One wall of a welded box column, 400 mm square and 2,140 mm tall, that carries a lifting slide on its neighbouring side. Datum: middle of the lower edge; the slide is towards negative x.

- Stiffeners 10 mm thick meet the wall at heights of 100, 895 and 1,375 mm; a welder must reach them once the box is closed.
- Stop bars lie on it from x = -200 to -120, at heights of 821 and 1,867 mm, each with M10 screws at x = -164 and -136.
- Cable holders: M5 at x = -180, heights 353, 653, 1,053, 1,353, 1,653 and 1,953 mm.
- A lug is welded on at x = -97 to -87, height 1,836 to 1,876 mm.
- Column moments: 2 kN m across x, 3.4 kN m at right angles.
- Weight matters, since the column travels.
- 20 a year.

Low weight and reach for the welder both call for openings, and a laser cuts them with the outline. The wall is 12 mm S235 plate with eight windows, 240 by 160 mm with 20 mm corners. They save about 29 kg.

The stop bars need 80 mm of plate beside the windows, and the 240 mm width leaves just that. The windows repeat every 238 mm from 309 mm up, with 78 mm of plate between them. The two upper stiffeners and the lug all fall on these bridges.

Beside a window two strips of 960 mm² remain. If this wall and the opposite one carry the moments alone, each strip sees about 3 MPa from the 2 kN m and 5 MPa from the 3.4 kN m.

The M10 and M5 holes are tapped after welding, so that distortion doesn't shift them.

The model, in build123d:

```python
"""Back wall."""

from build123d import *

PLATE_STOCK = 3


def grid(xs, ys):
    return [(x, y) for x in xs for y in ys]


BED_Z = 60  # from the floor to the underside of the track that the column travels on
WALL_H = 165
SEAT_T = 25
SEAT_Z = BED_Z + WALL_H + SEAT_T
BLOCK_H = 55
DECK_T = 20
DECK_Z = SEAT_Z + BLOCK_H
DECK_TOP = DECK_Z + DECK_T
CLIP_OPENING = (50, 36)
CLIP_WALL = 2
CLIP_FOOT = (22, 4)
CLIP_SCREW_X = CLIP_OPENING[0] / 2 + CLIP_WALL + CLIP_FOOT[0] / 2
COLUMN_CLIP_X, COLUMN_CLIP_ZS = 0, (700, 1000, 1400, 1700, 2000, 2300)
COL_X = 142
COL_W = 400
COL_H = 2140
COL_T = 12
BASE_T = 25 - PLATE_STOCK
COL_Z = DECK_TOP + BASE_T
WINDOW_W = 240
WINDOW_H = 160
WINDOW_R = 20
WINDOW_ZS = [309 + 238 * k for k in range(8)]
LIFT = 540  # the slide's travel from the lower stop bars to the upper ones
HANGER_Z, HANGER_H = 1194, 454
HANGER_TOP = HANGER_Z + HANGER_H
STOP_BAR = (220, 36, 25)
STOP_BAR_SCREW_XS = (-22, 6)
BUTTON_H = 8
STOP_BAR_ZS = (HANGER_Z - BUTTON_H - STOP_BAR[1] / 2, HANGER_TOP + LIFT + BUTTON_H + STOP_BAR[1] / 2)
WALL_HOLES = grid([x - COL_X for x in STOP_BAR_SCREW_XS], [z - COL_Z for z in STOP_BAR_ZS])
WALL_CLIP_HOLES = grid([COLUMN_CLIP_X - CLIP_SCREW_X - COL_X], [z - COL_Z for z in COLUMN_CLIP_ZS])


def column_wall(width, window_width, *holes):
    with BuildPart() as part:
        with BuildSketch():
            Rectangle(width, COL_H, align=(Align.CENTER, Align.MIN))
            if window_width:
                with Locations(*grid([0], WINDOW_ZS)):
                    RectangleRounded(window_width, WINDOW_H, WINDOW_R, mode=Mode.SUBTRACT)
        extrude(amount=COL_T)
        for points, d in holes:
            with Locations(*points):
                Hole(d / 2)
    return part.part


result = column_wall(COL_W, WINDOW_W, (WALL_HOLES, 10), (WALL_CLIP_HOLES, 5))
```
